- Closes the outer end of a drone's arm, under the motor's outer edge, against spray and salt water.
- The arm is an aluminium tube, 30 mm outside and 28 mm inside, with a short lead-in at its mouth.
- Three motor leads, 3 mm in diameter, enter the tube here side by side and must be sealed as well. They stay in for the craft's life.
- An O-ring of 24 x 2 mm is to seal against the tube's bore.
- No load but the leads' own pull and vibration.
- Number needed: 60 a year.

An O-ring wants a smooth groove, so the plug is turned, from PVC rod, which bonds well and doesn't corrode against the aluminium tube.

The body is 27.7 mm across and goes 10 mm into the tube; a rim of 30 x 2 mm stops it at the mouth. Adhesive between the O-ring and the rim bonds it to the tube, so that the leads' pull and vibration can't work it out. The groove's root is 24.8 mm, which leaves 1.6 mm to the bore and squeezes the 2 mm cord by 20 %. The groove is 2.8 mm wide.

The leads pass three 3.4 mm holes, spread evenly on a radius of 8 mm. That leaves 2.7 mm of wall between a hole and the groove's root. Since the leads never come out, potting seals them: a recess of 22 mm, 5 mm deep, opens outward so that it can be filled with the arm upright. It ends 1.2 mm short of the groove, so it doesn't thin the wall there.

CAD program (FreeCAD, mm):

```python
"""End plug."""

import math
import FreeCAD as App
import Part
from FreeCAD import Vector

ARM_D, ARM_WALL = 30, 1
SEAL_GROOVE_W = 2.8
END_PLUG_L, END_PLUG_RIM, PLUG_SEAL_Z, PLUG_GROOVE_D = 10, 2, -7, 24.8  # for an O-ring 24 x 2
POTTING = (22, 5)  # seals the leads in the plug
LEAD_D, LEAD_R, LEAD_ANGLES = 3, 8, (60, 180, 300)  # phase leads in the tube
UP, DOWN = Vector(0, 0, 1), Vector(0, 0, -1)


def polar(r, angle):
    return r * math.cos(math.radians(angle)), r * math.sin(math.radians(angle))


def rod(start, way, d, length):
    return Part.makeCylinder(d / 2, length, Vector(*start), way)


def turned(profile):
    """A solid of revolution about z through (radius, z) points."""
    points = [Vector(x, 0, z) for x, z in profile]
    face = Part.Face(Part.makePolygon(points + points[:1]))
    return face.revolve(Vector(0, 0, 0), UP, 360)


END_PLUG_D = ARM_D - 2 * ARM_WALL - 0.3

r, root, far = END_PLUG_D / 2, PLUG_GROOVE_D / 2, PLUG_SEAL_Z + SEAL_GROOVE_W
p = turned([(0, -END_PLUG_L), (r - 0.6, -END_PLUG_L), (r, 0.6 - END_PLUG_L), (r, PLUG_SEAL_Z), (root, PLUG_SEAL_Z), (root, far), (r, far), (r, 0),
            (ARM_D / 2, 0), (ARM_D / 2, END_PLUG_RIM), (0, END_PLUG_RIM)])
p = p.cut(rod((0, 0, END_PLUG_RIM), DOWN, *POTTING))
for a in LEAD_ANGLES:
    p = p.cut(rod((*polar(LEAD_R, a), END_PLUG_RIM), DOWN, LEAD_D + 0.4, END_PLUG_L + END_PLUG_RIM))

result = p
Part.show(result)
```
